Each gripper on our palletizing robot has two of these rails, so 1,200 a year. A rail carries two suction cups and hangs under a flat plate.

Measure from the rail's middle. The plate has 5.5 mm holes 30 mm to each side, for M5 screws from above, and nobody can reach a nut from below. The cups' stems have M10 x 1 threads, stand upright 127 mm to each side, and bear against the rail from below. Their thread is 27 mm long and must also take a 5 mm nut on top. One of the two rails holds a carton sensor as well, on the same kind of stem, 55 mm from the middle; both rails should be interchangeable.

At full vacuum a cup pulls with 100 N. Every gram comes off the cartons' weight, so keep it light. Indoor hall, some cardboard dust.

Lightness points to a hollow section. Square tube of 20 x 1.5 mm weighs 85 g at this length; a solid bar would weigh 307 g. Its 20 mm height and the 5 mm nut fit on the stem's 27 mm thread.

A cup's 100 N acts 97 mm outside the plate's screw and bends the rail by about 0.1 mm. The weakest sections are at that screw, with 9.7 N m, and at the sensor's hole, with 100 x 72 = 7.2 N m; both see about 20 MPa.

The tube is sawn to 284 mm, 15 mm past the cups' axes, and drilled. The stems get 10.2 mm holes through both walls. Both rails have the sensor's hole, so there is only one kind to make. For the M5 screws, 7 mm holes in the top wall take rivet nuts, since 1.5 mm is too thin to tap. 6063 is sold as such tube, and anodising keeps it clean.

The part in CadQuery (millimetres):

```python
"""Gripper rail."""

import cadquery as cq

RAIL = (20, 284, 20)
RAIL_WALL = 1.5
RIVET_NUT = (7, 12)
RAIL_SCREWS = 60
CUP_SPAN = 254
PROBE_Y = -55

width, length, height = RAIL
rail = (
    cq.Workplane("XZ", origin=(0, 0, height / 2))
    .rect(width, height)
    .rect(width - 2 * RAIL_WALL, height - 2 * RAIL_WALL)
    .extrude(length / 2, both=True)
)
rail = (
    rail.faces(">Z")
    .workplane(origin=(0, 0, height))
    .pushPoints([(0, side * RAIL_SCREWS / 2) for side in (-1, 1)])
    .hole(RIVET_NUT[0], RAIL_WALL + 1)
    .faces(">Z")
    .workplane(origin=(0, 0, height))
    .pushPoints([(0, y) for y in (-CUP_SPAN / 2, PROBE_Y, CUP_SPAN / 2)])
    .hole(10.2)
)

result = rail
```
